Lower-leg length is set by a sliding tube on each side of the leg, with the ankle joint at its outer end.

Datum: the ankle axis, crosswise through the tube.
- The outer tube has a 17 mm bore. Its end must be able to stand anywhere from 47 to 221 mm from the datum.
- A clamp collar of 16 mm bore covers the 26 mm in front of that end. The sliding tube must still fill it at full reach.
- The ankle hub is pushed on firmly; its 15.7 mm socket ends 12 mm beyond the datum. An M6 stud passes through hub and tube on the datum axis.
- A stop plug is held in the inner end by a 2 mm cross pin, 5 mm from that end.
- A length scale in 10 mm steps.
- Loads: 25 N m of bending in the vertical plane and 220 N along the tube.
- Disinfectant; 4,000 a year.

The tube only has to be straight, round and smooth, so it is sawn from 16 x 2.5 stainless 304 and drilled.

It runs from 12 mm beyond the ankle axis to 221 mm behind it, 233 mm in all. At full reach its inner end is level with the outer tube's end, and it still fills the 26 mm collar. Its whole length is ground to 15.9 mm, which slides in the 16 mm collar and is 0.2 mm tight in the hub's socket.

The foot's push gives 25 N m. On 304 mm³ of ground section that is 82 MPa, comfortable for 304. The 6.5 mm hole for the stud runs crosswise, so it lies at mid-height, where vertical bending strains the tube least.

Seventeen marks on top, from 30 to 190 mm, let both sides be set alike. A 2 mm hole takes the plug's pin.

CAD program (CadQuery, mm):

```python
"""Calf inner tube."""

import cadquery as cq

INNER_D = 16
GROUND_D = 15.9  # the inner tubes are ground to this (h8) where they slide in their collars
INNER_WALL = 2.5
FITTING_COLLAR_L = 26  # length of the clamp collar; the ankle hub stops on it at the shortest setting
CALF_TUBE_END = 289
GUIDE_PIN_D = 2
GUIDE_PIN_AT = 5
TICK, TICK_PITCH = (1, 0.3), 10
HUB_TRAVEL = (336, 510)
HUB_SOCKET = 12
STUD_HOLE = 6.5

CALF_INNER_L = HUB_TRAVEL[1] - CALF_TUBE_END  # from the hub's centre
CALF_TICKS = range(30, CALF_INNER_L - FITTING_COLLAR_L + 1, TICK_PITCH)

tube = (
    cq.Workplane("ZX", origin=(0, -HUB_SOCKET, 0))
    .circle(GROUND_D / 2)
    .circle(INNER_D / 2 - INNER_WALL)
    .extrude(HUB_SOCKET + CALF_INNER_L)
)

guide_pin_hole = (
    cq.Workplane("YZ", origin=(0, CALF_INNER_L - GUIDE_PIN_AT, 0))
    .circle(GUIDE_PIN_D / 2)
    .extrude(INNER_D, both=True)
)
stud_hole = cq.Workplane("YZ").circle(STUD_HOLE / 2).extrude(INNER_D, both=True)

# The ticks of a length scale, on top of an inner tube.
ticks = (
    cq.Workplane("XY", origin=(0, 0, GROUND_D / 2 - TICK[1]))
    .pushPoints([(0, y) for y in CALF_TICKS])
    .rect(8, TICK[0])
    .extrude(INNER_D / 2)
)

result = tube.cut(guide_pin_hole).cut(stud_hole).cut(ticks)
```
